We need the foot on which a suction pool cleaner slides. Heights are from the floor; x = y = 0 is the axis of the floor disc.

- Body above: a flange 3 mm thick at x = 0, thinning to 2.5 mm at the sides, its flat underside at 35 mm, eight-sided, with corners at (±17, -63), (±53, -21), (±48, 21) and (±21, 62). The owner must be able to pull the foot off and refit it by hand.
- Floor disc round it: flexible, bore 96 mm, its bead from 14 to 19 mm high. It can be stretched 15% to fit, must turn freely and must neither drop off nor ride up at the sides.
- Water: 1.4 L/s comes from under the disc and goes up into the body, with the foot resting on the floor. Keep the loss below 4 kPa.
- The hose may pull the body upward with 50 N.

It works in chlorinated water and sun, and must not scratch a vinyl liner. 30,000 a year.

The foot must be soft on the liner and stretch over a rigid flange, so it is injection moulded in TPU. The core's undercut strips off the same way.

A groove from 35 to 38 mm takes the body's flange, and a lip 3 mm thick overlaps it by 2 mm at front, rear and sides. At the sides, where the flange is thinner, it has about 0.5 mm of play in height. Whether the lip holds 50 N without peeling has to be tested.

The disc runs in a groove of 47.5 mm radius, 5.9 mm high. That leaves 0.5 mm radially, 0.3 below the bead and 0.6 above. The flange under it is 110 mm across: the disc stretches 15% to pass and then overlaps by 7 mm a side. The neck above overlaps it by 4.5 mm, and side blocks reach further out.

Eight slots 7.5 mm high, the rear one widest, give about 910 mm². At 1.4 L/s that is 1.5 m/s, a velocity head of 1.2 kPa. The slots are short and sharp-edged, with a discharge coefficient of about 0.62, so the loss is 1.2 / 0.62², about 3 kPa, against the 4 kPa allowed.

The part in FreeCAD (millimetres):

```python
"""Foot pad."""

import math
import FreeCAD as App
import Part
from FreeCAD import Vector

DRAFT = 1  # degrees, on mould faces
RUN = 0.3  # running play, a side
DISC_HOLE_R = 48
BEAD_LOW = 14
BEAD_HIGH = 19
FOOT_HIGH, RIM_LOW, RIM_EDGE = 41, 33, 3.5
RIM_OUTER = [(25, -75), (65, -26), (56, 32), (27, 72)]
RIM_INNER = [(19, -61), (51, -23), (46, 24), (22, 60)]
LIP = 2  # over the body's flange
SIDE_BLOCK = [(47, 0), (52.5, 0), (52.7, 14), (59.5, 14), (56.8, 34), (52, 34), (51.6, 19), (46, 19)]
SIDE_PAD = [(52, 14), (59.5, 14), (56.8, 34), (42, 58), (37, 54)]
NECK_R, FOOT_WALL = 52.5, 4.5
RETAINER_R, RETAINER_T = 55, 3.5  # under the disc
SOLE_T, MOUTH_R = 6, 32
FLOW_SLOTS, FLOW_SLOT_W, REAR_SLOT_W, FLOW_SLOT_H = 8, 16, 26, 7.5  # 910 mm2 in all, so about 0.03 bar at 1.4 L/s
BASE_LOW, BASE_T = 35, 3  # flange in the foot
GROOVE_LOW, GROOVE_HIGH = BEAD_LOW - RUN, BEAD_HIGH + 2 * RUN


def both_sides(half):
    return half + [(-x, y) for x, y in reversed(half)]


def outline(points, radii=(), z=0, inset=0):
    """A polygon with rounded corners; the radii go with the points, 0 for a sharp corner.

    An inset moves all sides of a convex outline inwards."""
    corners = [Vector(x, y, z) for x, y in points]
    bends = []
    for i, corner in enumerate(corners):
        radius = radii[i] - inset if i < len(radii) else 0
        back = (corners[i - 1] - corner).normalize()
        ahead = (corners[(i + 1) % len(corners)] - corner).normalize()
        inward = (back + ahead).normalize()
        half = back.getAngle(ahead) / 2
        tip = corner + inward * (inset / math.sin(half))
        if radius > 0:
            reach = radius / math.tan(half)
            middle = tip + inward * (radius / math.sin(half) - radius)
            bends.append((tip + back * reach, middle, tip + ahead * reach))
        else:
            bends.append((tip,))
    edges = []
    for i, bend in enumerate(bends):
        if len(bend) == 3:
            edges.append(Part.Arc(*bend).toShape())
        edges.append(Part.LineSegment(bend[-1], bends[(i + 1) % len(bends)][0]).toShape())
    return Part.Face(Part.Wire(edges))


def turned(points, radii=()):
    """A section of (radius, z) revolved about Z."""
    section = outline(points, radii).rotated(Vector(0, 0, 0), Vector(1, 0, 0), 90)
    return section.revolve(Vector(0, 0, 0), Vector(0, 0, 1), 360)


def base_outline(lip):
    """The opening in the foot's rim, with its front, rear and sides carried on under the lip."""
    rear, hip, shoulder, front = (Vector(x, y, 0) for x, y in RIM_INNER)
    back, fore = hip - rear, shoulder - front
    corners = [rear - back * (lip / abs(back.y)), hip + back * (lip / back.x),
               shoulder + fore * (lip / fore.x), front - fore * (lip / abs(fore.y))]
    return outline(both_sides([(p.x, p.y) for p in corners]), z=BASE_LOW)


def flow_slots():
    """The ways through sole and wall, the widest at the rear."""
    slots = []
    y = -(MOUTH_R - 6)
    for k in range(FLOW_SLOTS):
        low = (FLOW_SLOT_W if k else REAR_SLOT_W) / 2
        high = low - FLOW_SLOT_H / math.tan(math.radians(75))
        section = Part.Face(Part.makePolygon([
            Vector(-low, y, 0), Vector(low, y, 0), Vector(high, y, FLOW_SLOT_H),
            Vector(-high, y, FLOW_SLOT_H), Vector(-low, y, 0)]))
        slot = section.extrude(Vector(0, -(RETAINER_R - MOUTH_R + 6), 0))
        slots.append(slot.rotated(Vector(0, 0, 0), Vector(0, 0, 1), k * 360 / FLOW_SLOTS))
    return slots


def edges_at(shape, z):
    """The edges that lie level at height z."""
    return [e for e in shape.Edges if abs(e.CenterOfMass.z - z) < 0.01]


def make_foot_pad():
    groove_r = DISC_HOLE_R - 0.5

    # rim
    rim_points = both_sides(RIM_OUTER)
    rim_low = outline(rim_points, [5] * 8, RIM_LOW)
    rim_high = outline(rim_points, [5] * 8, FOOT_HIGH, (FOOT_HIGH - RIM_LOW) * math.tan(math.radians(DRAFT)))
    foot = Part.makeLoft([rim_low.OuterWire, rim_high.OuterWire], True, True)
    foot = foot.makeFillet(RIM_EDGE, edges_at(foot, FOOT_HIGH))
    foot = foot.makeFillet(RIM_EDGE / 2, edges_at(foot, RIM_LOW))

    # side blocks keep the disc from riding up
    pad = outline(SIDE_PAD, [0, 1.5, 1.5, 2.5], RIM_LOW + 0.5).extrude(Vector(0, 0, FOOT_HIGH - RIM_LOW - 1))
    pad = pad.makeFillet(1.2, edges_at(pad, FOOT_HIGH - 0.5))
    block = outline(SIDE_BLOCK, [0, 0, 0, 1.5], GROOVE_HIGH + 0.4).extrude(Vector(0, 0, RIM_LOW - GROOVE_HIGH + 0.2))
    block = pad.fuse(block).removeSplitter()
    foot = foot.fuse([block, block.mirror(Vector(0, 0, 0), Vector(1, 0, 0))]).removeSplitter()

    # sole, disc groove and neck
    neck = turned([(MOUTH_R, 0), (groove_r, 0), (groove_r + 0.5, GROOVE_LOW - RETAINER_T - 1.5), (RETAINER_R, GROOVE_LOW - RETAINER_T), (RETAINER_R, GROOVE_LOW - 0.3),
                   (groove_r, GROOVE_LOW), (groove_r, GROOVE_HIGH), (NECK_R, GROOVE_HIGH + 0.2), (NECK_R, RIM_LOW + 1), (MOUTH_R, RIM_LOW + 1)], [0, 3, 1, 1.5, 0.5])
    foot = foot.fuse(neck).removeSplitter()

    # groove for the body's flange
    foot = foot.cut(base_outline(LIP + 0.1).extrude(Vector(0, 0, BASE_T)))
    foot = foot.cut(base_outline(0).extrude(Vector(0, 0, FOOT_HIGH - BASE_LOW))).removeSplitter()

    # mouth and bowl
    bowl = groove_r - FOOT_WALL
    foot = foot.cut(turned([(0, -1), (MOUTH_R + 3, -1), (MOUTH_R + 0.5, SOLE_T), (bowl - 0.3, SOLE_T), (bowl, GROOVE_HIGH + 1), (bowl + 3, GROOVE_HIGH + 5),
                            (bowl + 3.3, BASE_LOW + 1), (0, BASE_LOW + 1)], [0, 0, 0, 1, 4, 4]))
    return foot.cut(flow_slots()).removeSplitter()


result = make_foot_pad()
Part.show(result)
```
